- It keeps a switchboard's earthing flap shut while the main switch is closed. A flag on the switch then stands before the hook's nose; otherwise the way is free.
- Datum: the panel's front face (y = 0, backward) and the middle of the flap's grip (z = 0).
- Flap: a pocket in the grip, open at y 0 and 22 deep toward the front, 3.6 wide and 22.6 high at its mouth, 3.2 and 22.1 at its bottom. The hook must not stand proud there above or below its shank.
- Panel: slot 6 wide, z -22 to 16.
- Mechanism plate at y 53 to 59: slot 11 wide, z -22 to 15.
- Flag: y 61 to 64; its upper edge is at z -8 and it reaches far below.
- Motion: the hook swings out with the flap, about a level axis at y -4, z -341.
- Load: 100 N forward, at the flag.
- 500 a year, for damp rooms.

Reaching 73 mm behind the panel through a 6 mm slot calls for a thin, stiff blade. I laser-cut it flat from 3.04 mm mild steel and zinc-plate it. That leaves about 1.5 mm to each side in the slot.

The root, 21 x 22 mm, is glued into the grip's pocket and ends 1 mm inside it, so the flap still closes flat. Its two sides give 2 x 21 x 22 = 924 mm² of glue, or 0.11 MPa at 100 N. The pull acts 13.6 mm below the root's middle, and this twist adds 100 x 13.6 x 15.2 / (924 x (21² + 22²) / 12) = 0.29 MPa at the corners. That makes 0.4 MPa at most, which is little for a structural glue.

The shank is 10 mm high and passes 2 mm above the flag. Behind the flag the nose drops 13 mm, so it overlaps the flag by more than 10 mm, with 1 mm of play. The pull acts 12.6 mm below the shank's middle: 100 x 12.6 / (3.04 x 10² / 6) + 100 / 30.4 = 28 MPa.

As the flap opens, the nose rises on its arc. Its rear corner leaves the panel's slot at z 12.4, under the slot's end at 16. All corners have a 1 mm radius.

CAD program (build123d, mm):

```python
"""Flap hook. The position flag passes before its nose while the switch is closed.

x runs backward, y up from the middle of the grip, and z through the sheet. The panel's front face is at x = FACE_Y = -26.9.
"""

from build123d import *

T = 1.9  # 2 mm sheet
MEDIUM = 3.04
DOOR_DEPTH = 25
FACE_Y = -T - DOOR_DEPTH
GRIP_CORE = 22
FLAG_Y = 37


def prism(plane, corners, amount, radius=0, mode=Mode.ADD):
    with BuildSketch(plane) as outline:
        Polygon(*corners, align=None)
        if radius:
            fillet(outline.vertices(), radius)
    extrude(outline.sketch, amount, dir=plane.z_dir, mode=mode)


root, neck, nose = FACE_Y - GRIP_CORE, FACE_Y - 1, FLAG_Y + 1
with BuildPart() as hook:
    prism(Plane.XY, [(root, -11), (neck, -11), (neck, -6), (nose, -6), (nose, -19), (nose + 8, -19), (nose + 8, 4),
                     (neck, 4), (neck, 11), (root, 11)], MEDIUM, 1)

result = hook.part
```
